The part couples a robot joint's gear to the next hollow link. Heights are from the end face of the gear's output hub, positive toward the link.

Gear: hub Ø74, standing 12.5 mm clear of the bearing behind it, with twelve M5 threads on Ø50. The fixed body round it, Ø93, ends at −13.

Link: its rim, Ø107, meets this part at −5 and has a Ø86 bore. It has a hole and a slot for 4 mm dowels, 4 mm proud, at radius 46.5 and at 45° and 215°.

A split clamp ring draws both rims together. On this side its flank slopes 15° and meets radius 53.5 at 4.5 mm behind the joint face. Behind the flank the ring's bore is Ø99.

A cable tube, 19 mm outside, 16 mm inside and 123.5 mm long, is bonded in at the centre with an 18.74 mm end. It must stay within 0.5 mm of the axis at its far end, 103.5 mm below the hub face.

Loads: 200 N m peak torque, about 94 N m of static tilt. Quantity: 800 a year.

The joint face lies 5 mm behind the hub's end, so the flange becomes a dish turned over the hub. Its skirt reaches 12 mm down and centres on the Ø74 diameter. It stops 0.5 mm short of the bearing and 1 mm short of the fixed body.

It is turned from 7075-T6, because the rim is wedged by the clamp ring and has to take its pressure. The rim is Ø107 and 4.5 mm thick at its edge, with a 15° back that matches the ring.

A 5 mm web carries the twelve M5 screws. Above the rim a crown of Ø85.92 stands 10 mm high. The dowels stand only 4 mm proud, so the crown guides the link before it meets them.

In the centre a Ø25 boss rises 17 mm above the web. It gives the cable tube a seat 20 mm deep. With 0.06 mm of play the tube's far end can lean 0.34 mm; a seat in the web alone, 5 mm deep, would let it touch the shaft.

The part in build123d (millimetres):

```python
"""Output flange 25. z = 0 lies 33 mm below the end face of the gear's hub, and z points toward the link."""

import math
from types import SimpleNamespace as Sizes
from build123d import *

RATIO = 100
GEAR_EFFICIENCY = 0.7
EDGE = 0.4  # lead-in on every turned edge
PILOT = 0.08  # play of a centring spigot
SLIDE = 0.03  # play of a hub that is slid on by hand
DOWEL_PRESS = 0.02
PITCH = {2: 0.4, 2.5: 0.45, 3: 0.5, 4: 0.7, 5: 0.8, 6: 1, 8: 1, 12: 1, 16: 1, 20: 1}
CLEARANCE = {2: 2.4, 2.5: 2.9, 3: 3.4, 4: 4.5, 5: 5.5}
LARGE_BOARD = Sizes(name="large", d=74, hole=21, pillars="large", circle=66, pillar_angles=(0, 138, 222), motor=(31.7, 180), phase_pitch=6, phase_d=2.6, motor_plug_h=17.6,
                    brake=(32.6, 40), inlet=(17.5, 7, 0), inlet_tie=(24, 7), outlet=(22, 330), outlet_tie=6.5, power_in=(0, 24.5, 0), power_out=(-1.5, -24.5, 180),
                    tube={"trunk": (-1.5, 2.4), "lan": (2.5, 3.5), "red": (-1.5, -4), "black": (-1.5, -1)},
                    bridge=Sizes(front=19, width=52, span=25, screw_angles=(152, 208), pad=(7, 36)))
PILLARS = {"large": Sizes(screw=3, length=20, stud=5, board_screw=6), "small": Sizes(screw=2.5, length=15, stud=4, board_screw=5), "short": Sizes(screw=2.5, length=5, stud=4, board_screw=5)}
READER_H = 0.9
LARGE = Sizes(name="large", journal=25, bore=20, flats=23, bearing="6805", bearing_d=37, bearing_w=7, lip=1.5, plate=4, tube_d=19, tube_bore=16, boss=25,
              magnet_d=36, pole=1.5, reading_gap=0.4, cam_hub=34, set_on_flats=True, seal_d=32, seal_w=4, washer_bore=31, washer_t=0.5, washer_free=2.4, preload=165)
BOSS_H = 4
TUBE_SKIM = 0.2
GUARD_LIP = 1
WASHER_ROOM = 1.2
ENCODER_LIP = 0.6


def module(kit, board, **sizes):
    """The sizes of one joint module, and the levels of its stack."""
    s = Sizes(**vars(kit), **sizes, kit=kit, board=board, pillar=PILLARS[board.pillars])
    s.rated = min(int(s.motor * RATIO * GEAR_EFFICIENCY), s.average)  # what the motor gives, or the gear bears on average
    s.flat = s.race_d == s.hub_d
    s.spigot_d, s.tube_seat, s.cup = s.stator_d + 3, s.tube_d - TUBE_SKIM, s.size * 1.25
    s.plate_z = -s.spigot - s.plate
    s.web_z = s.plate_z - s.stator_l - 1
    s.iron_z = (s.plate_z + s.web_z - s.iron_l) / 2
    s.front_bearing_z = -s.spigot - s.lip - s.bearing_w
    s.rear_bearing_z = s.web_z - s.bearing_w
    s.hub_end = s.rear_bearing_z - WASHER_ROOM - s.lip
    s.back_z = s.web_z - s.web
    s.brake_z = s.back_z - s.brake_h
    s.cam_z = 0.5 - s.spigot
    s.cam_top = s.cam_z + s.cam
    s.cam_screw_z, s.shaft_top = s.cam_top + 1.8, s.cam_top + 3.5
    s.board_z = s.back_z - s.pillar.length
    s.encoder_z = s.board_z + READER_H + s.reading_gap
    s.shaft_end = s.encoder_z + ENCODER_LIP
    s.tube_root = s.face - (BOSS_H if s.flat else 0)
    s.tube_top, s.tube_end = s.tube_root + s.tube_bond, s.board_z + GUARD_LIP / 2
    return s


S25 = module(LARGE, LARGE_BOARD, size=25, radius=59, flange_d=110, circle=102, bolts=12, bolt=4, seat_d=94, body_d=93, race_d=78, hub_d=74,
             face=33, floor=22, race_top=20, rollers=12, spigot=9, cam=9, out_circle=50, out_bolts=12, out_bolt=5, out_screw=14, tube_bond=20,
             stator_d=85, stator_bore=52, stator_l=31, iron_l=18, web=6, brake_d=58, brake_h=14, brake_circle=52, brake_screw=(3, 16), brake_grip=10.5,
             motor=1.8, average=140, peak=200, tilt=230, brake=(1.5, 6), grams=(640, 540, 210, 560, 180, 150, 8))
RIM_Z = 28
RIM_IN = 5.5
NECK_IN = 10
NECK_WALL = 6
FLANGE_LAND = 4.5
FLANGE_FLANK = 15
FLANGE_WEB = 5
FLANGE_BACK = 21
FLANGE_MOUTH = 2
DOWEL_ANGLES, DOWEL_D, DOWEL_L, DOWEL_IN = (45, 215), 4, 8, 12.5  # not opposite, so that a link goes on one way only


def polar(radius, angle):
    return radius * math.cos(math.radians(angle)), radius * math.sin(math.radians(angle))


def around(circle, count, start=0):
    return [polar(circle / 2, start + 360 * k / count) for k in range(count)]


def broken(points, edge=EDGE):
    """A half section (radius, z) with its square outer corners chamfered."""
    turning = sum(a[0] * b[1] - b[0] * a[1] for a, b in zip(points, points[1:] + points[:1]))
    out = []
    for before, here, after in zip(points[-1:] + points[:-1], points, points[1:] + points[:1]):
        a, b = Vector(here) - Vector(before), Vector(after) - Vector(here)
        if here[0] > 0 and abs(a.dot(b)) < 1e-6 and a.cross(b).Z * turning > 0 and min(a.length, b.length) > 2.2 * edge:
            out += [tuple(Vector(here) - a.normalized() * edge)[:2], tuple(Vector(here) + b.normalized() * edge)[:2]]
        else:
            out.append(here)
    return out


def section(points, at=Location()):
    """A half section (radius, z), to be revolved about the z of a frame."""
    with BuildSketch(Plane(at * Plane.XZ.location)) as sketch:
        Polygon(*points, align=None)
    return sketch.sketch


def circles(d, spots, z, at=Location()):
    with BuildSketch(Plane(at).offset(z)) as sketch:
        with Locations(*spots):
            Circle(d / 2)
    return sketch.sketch


def hole_section(d, z, depth, drill, extra, lead):
    """A blind hole from z, upward if depth is positive, with its lead-in and the point of its drill."""
    way = math.copysign(1, depth)
    mouth = [(d / 2 + lead, z), (d / 2, z + way * lead)] if lead else [(d / 2, z)]
    return [(0, z), *mouth, (d / 2, z + depth), (drill / 2, z + depth), (drill / 2, z + depth + way * extra), (0, z + depth + way * (extra + 0.18 * drill))]


def blind_holes(d, spots, z, depth, at=Location(), tapped=True, lead=0):
    """Tapped holes, drilled three pitches further, or reamed ones."""
    with BuildPart() as hole:
        revolve(section(hole_section(d, z, depth, *((d - PITCH[d], 3 * PITCH[d]) if tapped else (round(d - 0.2, 1), 0.8)), lead)), Axis.Z)
    return [at * Pos(*spot) * hole.part for spot in spots]


def pressed_dowel_holes(d, spots, z, depth):
    return blind_holes(d - DOWEL_PRESS, spots, z, depth, tapped=False)


def neck_bore(s):
    return s.radius - NECK_IN - NECK_WALL


def tube_seat(s, top):
    """The inner side of an output piece, from its top down: cable mouth, seat of the tube, and the boss that centres it in a flat gear."""
    tube, boss = s.tube_seat / 2, (s.boss - PILOT) / 2
    return [(s.tube_bore / 2, top), (s.tube_bore / 2, s.tube_top), (tube, s.tube_top), (tube, s.tube_root), *([(boss, s.tube_root), (boss, s.face)] if s.flat else [])]


def flange_flank(s, inward):
    """A point on the back of the output flange's rim, so far in from the ring's outside."""
    return s.radius - inward, RIM_Z - FLANGE_LAND - (inward - RIM_IN) * math.tan(math.radians(FLANGE_FLANK))


def output_flange_section(s):
    """A dish that is centred on the gear's hub; its crown leads the link onto the dowels, and its boss holds the cable tube a diameter deep."""
    rim, pilot, hub, web, mouth = s.radius - RIM_IN, neck_bore(s) - PILOT / 2, (s.hub_d + SLIDE) / 2, s.face + FLANGE_WEB, s.tube_top + FLANGE_MOUTH
    return broken([*tube_seat(s, mouth), (hub, s.face), (hub, FLANGE_BACK), (s.radius - NECK_IN, FLANGE_BACK), flange_flank(s, NECK_IN), flange_flank(s, RIM_IN),
                   (rim, RIM_Z), (pilot, RIM_Z), (pilot, web), (s.boss / 2, web), (s.boss / 2, mouth)])


def output_holes(s):
    return around(s.out_circle, s.out_bolts)


def dowel_holes(s):
    return [polar(s.radius - DOWEL_IN, angle) for angle in DOWEL_ANGLES]


s = S25

with BuildPart() as flange:
    revolve(section(output_flange_section(s)), Axis.Z)
    extrude(circles(CLEARANCE[s.out_bolt], output_holes(s), s.face), FLANGE_WEB, mode=Mode.SUBTRACT)
    add(pressed_dowel_holes(DOWEL_D, dowel_holes(s), RIM_Z, -DOWEL_L / 2), mode=Mode.SUBTRACT)

result = flange.part
```
